Please design the coupling between a robot's roll reducer and its wrist housing; 300 a year.

Take the reducer's output face as zero, outward positive. The output is 97 mm across, with twelve M5 threads on 72 mm. Inside it turns the input sleeve, 44 mm across, which ends 1 mm behind the output face. The wrist housing is cast in A356-T6 aluminium, and its face stands at 27 mm. It has a 110 mm spigot, 3 mm long, and six M6 screws at radius 69, three about the top and three about the bottom, 10 degrees apart, put in from the housing's side. One 6 mm dowel sets its angle; seen from the wrist, it lies level with the axis, 45 mm to the right.

A 100 x 115 x 9 lip seal, held in the fixed forearm, runs on your part between 3.5 and 12.5 mm. The forearm is 150 mm across there and ends at 13 mm. Through the centre come five cables: a 26 mm guide tube is bonded in from behind, and a rubber grip, 44 x 6 mm, sits in front of it. A 6 mm radial pin at 20.5 mm, put in level from the left, sets the axis to zero.

It must carry 580 N m of bending, the roll bearing's limit, and 247 N m of twist, in plastic dust.

Everything here is concentric, so the part is turned from 6061-T6, then drilled and tapped. Aluminium keeps weight off the forearm's end. The seal would wear it bare, so it is hard anodised.

The outside has two steps: 100 mm for the seal, then a 150 mm rim, 13 mm thick. The rim gives the M6 screws two diameters of thread. Their heads bear on the housing's cast aluminium, 44 mm2 each, so they are tightened to 7 kN, which presses it with 160 MPa. Six of them at a friction of 0.15 hold 6 x 7,000 x 0.15 x 0.069 = 435 N m, well over the 247 of twist. Sideways, where they help least, their 42 kN act 74 mm from the edge of the joint and hold 42,000 x 0.074 = 3,100 N m against tipping, well over the 580 of bending.

A shallow 97 mm register centres the flange on the reducer, and a 110 mm recess, 3.5 mm deep, centres the housing. The M5 heads are sunk 10 mm below the recess's floor, out of the spigot's way.

In the middle, a 26.1 mm bore, 14 mm long, leaves a glue gap round the guide tube. It opens to 44 mm for the grip. The radial zero hole enters the rim.

The model, in CadQuery:

```python
"""Wrist flange."""

import math
import cadquery as cq


def polar(radius, angle, centre=(0, 0)):
    return centre[0] + radius * math.cos(math.radians(angle)), centre[1] + radius * math.sin(math.radians(angle))


def circle_of(pcd, count, start=0, centre=(0, 0)):
    return [polar(pcd / 2, start + 360 * k / count, centre) for k in range(count)]


ZERO_PIN = 6  # one pin sets the zero of each axis: it goes through a reamed hole in one link into the next
EDGE = 0.5  # chamfer of turned edges
WAVE_32_FACE, WAVE_32_OUTPUT, WAVE_32_SHAFT = 25, 97, 44
WAVE_32_OUTPUT_SPOTS = circle_of(72, 12, 15)
J4_SEAL = (100, 115, 9)
J4_SEAT = 780
J4_OD = 150
GUIDE_OD = 26
GUIDE_SEAT = 16
CABLE_GRIP = (44, 6)  # rubber insert in front of the guide tube, which takes the twist off the motors' plugs
J4_ZERO_X = 45.5
WRIST_X, WRIST_RIM_WIDTH, WRIST_SPIGOT = 832, 13, (110, 3)
WRIST_SPOTS = [polar(69, middle + turn) for middle in (90, 270) for turn in (-10, 0, 10)]
WRIST_DOWEL_SPOT = (45, 0)
WRIST_FLANGE_END = WRIST_X - J4_SEAT - WAVE_32_FACE  # from the reducer's output face
WRIST_FLANGE_FLOOR = WRIST_FLANGE_END - WRIST_SPIGOT[1] - 0.5

rim_start = WRIST_FLANGE_END - WRIST_RIM_WIDTH
seal_r, rim_r = J4_SEAL[0] / 2, J4_OD / 2
output_r, shaft_r = WAVE_32_OUTPUT / 2, (WAVE_32_SHAFT + 3) / 2
guide_r, grip_r, spigot_r = (GUIDE_OD + 0.1) / 2, CABLE_GRIP[0] / 2, WRIST_SPIGOT[0] / 2

outside = [
    (seal_r - EDGE, -2),
    (seal_r, -2 + EDGE),
    (seal_r, rim_start),
    (rim_r - EDGE, rim_start),
    (rim_r, rim_start + EDGE),
    (rim_r, WRIST_FLANGE_END - EDGE),
    (rim_r - EDGE, WRIST_FLANGE_END),
]
inside = [
    (output_r + EDGE, -2),
    (output_r, -2 + EDGE),
    (output_r, 0),
    (shaft_r + EDGE, 0),
    (shaft_r, EDGE),
    (shaft_r, 2),
    (guide_r + EDGE, 2),
    (guide_r, 2 + EDGE),
    (guide_r, GUIDE_SEAT - EDGE),
    (guide_r + EDGE, GUIDE_SEAT),
    (grip_r, GUIDE_SEAT),
    (grip_r, WRIST_FLANGE_FLOOR - EDGE),
    (grip_r + EDGE, WRIST_FLANGE_FLOOR),
    (spigot_r, WRIST_FLANGE_FLOOR),
    (spigot_r, WRIST_FLANGE_END - EDGE),
    (spigot_r + EDGE, WRIST_FLANGE_END),
]

floor = cq.Workplane("XY", origin=(0, 0, WRIST_FLANGE_FLOOR))
end = cq.Workplane("XY", origin=(0, 0, WRIST_FLANGE_END))

flange = (
    cq.Workplane("XZ")
    .polyline(outside + inside[::-1])
    .close()
    .revolve(360, (0, 0), (0, 1))
    .copyWorkplane(floor)
    .pushPoints(WAVE_32_OUTPUT_SPOTS)
    .cboreHole(5.5, 10, 10)
    .copyWorkplane(end)
    .pushPoints(WRIST_SPOTS)
    .hole(6)
    .copyWorkplane(floor)
    .pushPoints([WRIST_DOWEL_SPOT])
    .hole(6, 9)
)

zero_hole = (
    cq.Workplane("YZ", origin=(-J4_OD / 2 - 1, 0, J4_ZERO_X - WAVE_32_FACE))
    .circle(ZERO_PIN / 2)
    .extrude(10 + 1)
)

result = flange.cut(zero_hole)
```
